Inside the head of a toy squid, one layer joins the upper elements to the core below and locks eight tentacle carriers in place.

Datum: the head's axis and this layer's underside.

- Layer height 3.2 mm.
- Above: a plate of 2 x 4 studs in the middle and a 1 x 2 bracket on each side, at 12 mm from the axis. All use studs 4.88 mm across and 1.7 mm high at 8 mm pitch.
- The brackets' flanges hang down from 16.0 mm off the axis.
- Below: four studs on an 8 mm square.
- Carriers, every 45 degrees, end 0.1 mm below the datum, between 13.5 and 15.9 mm from the axis. Any one may push up with the figure's weight, 2.1 N.
- A cross axle, 4.8 mm over 1.8 mm ribs, slides through the centre.
- 50,000 a year, assembled by hand.

The flanges limit the radius to 16.0 mm, and the carriers need a stop out to nearly the same radius. A round plate 31.8 mm across meets both, with 0.1 mm to spare at the flanges. Its rim wall, 1.5 mm thick, stands over the ends of the carriers.

Twelve studs fill the top: eight for the middle plate and two for each bracket. Underneath, a hollow 2 mm deep leaves a 1.2 mm roof. A central tube grips the four studs of the core. Eight more tubes stand round them, so each stud is held from four sides. Four shallow gaps are cut in the rim on the diagonals; they leave part of the wall standing, so the carriers there are still stopped.

The axle hole is a slip fit, 4.92 mm over 1.88 mm slots, because the axle only passes through.

ABS suits the stud grip. The plate is injection moulded in a straight-draw tool parted at the top edge, with no slides.

The part in build123d (millimetres):

```python
"""Round plate. A round plate of 4 x 4 with twelve studs and an axle hole."""

import math
from build123d import *

PITCH = 8.0
PLATE = 3.2
SIDE_GAP = 0.1
ONE, TWO, FOUR = (n * PITCH - 2 * SIDE_GAP for n in (1, 2, 4))
STUD_D, STUD_H, STUD_BORE = 4.88, 1.7, 3.0
SOCKET_D, SOCKET_H = 4.8, 2.0  # grips a stud by 0.08
SCALLOP = 0.02  # the seat that a stud has in a plate's inner walls
SIDE_WALL = (ONE - SOCKET_D) / 2
TUBE_D = PITCH * math.sqrt(2) - SOCKET_D
RIB = 1.0
LEAD_IN = 0.3
PLATE_DRAFT = 0.6
CROSS_D, CROSS_SLOT, CROSS_BORE = 4.92, 1.88, 3.14
AXLE_SEAT = 4.7  # for a hole that grips its axle by 0.1; this plate's hole has no grip
NOTCH_W = 5.6
UP = (Align.CENTER, Align.CENTER, Align.MIN)
OUT = (Align.MIN, Align.CENTER, Align.MIN)


def grid(nx, ny, within=99):
    """Places on the stud grid, about the origin."""
    places = [((i - (nx - 1) / 2) * PITCH, (j - (ny - 1) / 2) * PITCH) for i in range(nx) for j in range(ny)]
    return [p for p in places if math.hypot(*p) < within]


ROUND_STUDS = grid(4, 4, within=FOUR / 2)


def stud(hollow=False):
    with BuildPart() as part:
        Cylinder(STUD_D / 2, STUD_H, align=UP)
        chamfer(part.edges().sort_by(Axis.Z)[-1], LEAD_IN)
        if hollow:
            Cylinder(STUD_BORE / 2, STUD_H, align=UP, mode=Mode.SUBTRACT)
    return part.part


def cross(across, rib):
    """The four-ribbed section of an axle or of its hole."""
    with BuildSketch() as section:
        Rectangle(2 * across, rib)
        Rectangle(rib, 2 * across)
        Circle(across / 2, mode=Mode.INTERSECT)
    return section.sketch


def pads(across):
    """Two broad pads that reach in along y to a circle."""
    with BuildSketch() as section:
        Rectangle(CROSS_SLOT, across + RIB)
        Circle(across / 2, mode=Mode.SUBTRACT)
    return section.sketch


def cross_hole(depth, grip=0, seat=AXLE_SEAT):
    """An axle hole from z = 0 up, a slip fit with a round middle. Up to the height of its grip, it pinches two of the axle's ribs."""
    with BuildPart() as part:
        extrude(cross(CROSS_D, CROSS_SLOT), depth)
        Cylinder(CROSS_BORE / 2, depth, align=UP)
        if grip:
            extrude(pads(seat), grip, mode=Mode.SUBTRACT)
    return part.part


def slab(width, length=None, height=PLATE):
    """A plate's body from z = 0 up, round if it has no length; it narrows downward by its draft."""
    with BuildSketch() as outline:
        Rectangle(width, length) if length else Circle(width / 2)
    with BuildPart() as part:
        extrude(Pos(Z=height) * outline.sketch, -height, taper=PLATE_DRAFT)
    return part.part


def notches(width, inner, height):
    """Four gaps in a round element's rim, on the diagonals, from z = 0 up."""
    with BuildPart() as part:
        with PolarLocations(inner, 4, start_angle=45):
            Box(PITCH, width, height, align=OUT)
    return part.part


with BuildPart() as part:
    add(slab(FOUR))
    with BuildSketch():
        Circle(FOUR / 2 - SIDE_WALL)
        with Locations(*grid(3, 3)):
            Circle(TUBE_D / 2 + SCALLOP, mode=Mode.SUBTRACT)
        with Locations(*[p for p in grid(3, 3) if any(p)]):
            Circle(TUBE_D / 2 - RIB)
        add(cross(CROSS_D + 2 * RIB, CROSS_SLOT + RIB), mode=Mode.SUBTRACT)
        with Locations(*grid(2, 2)):
            Circle(SOCKET_D / 2)
    extrude(amount=SOCKET_H, mode=Mode.SUBTRACT)
    add(notches(NOTCH_W, FOUR / 2 - RIB / 2 - 0.3, SOCKET_H), mode=Mode.SUBTRACT)
    with Locations(*[(x, y, PLATE) for x, y in ROUND_STUDS]):
        add(stud())
    add(cross_hole(PLATE), mode=Mode.SUBTRACT)

result = part.part
```
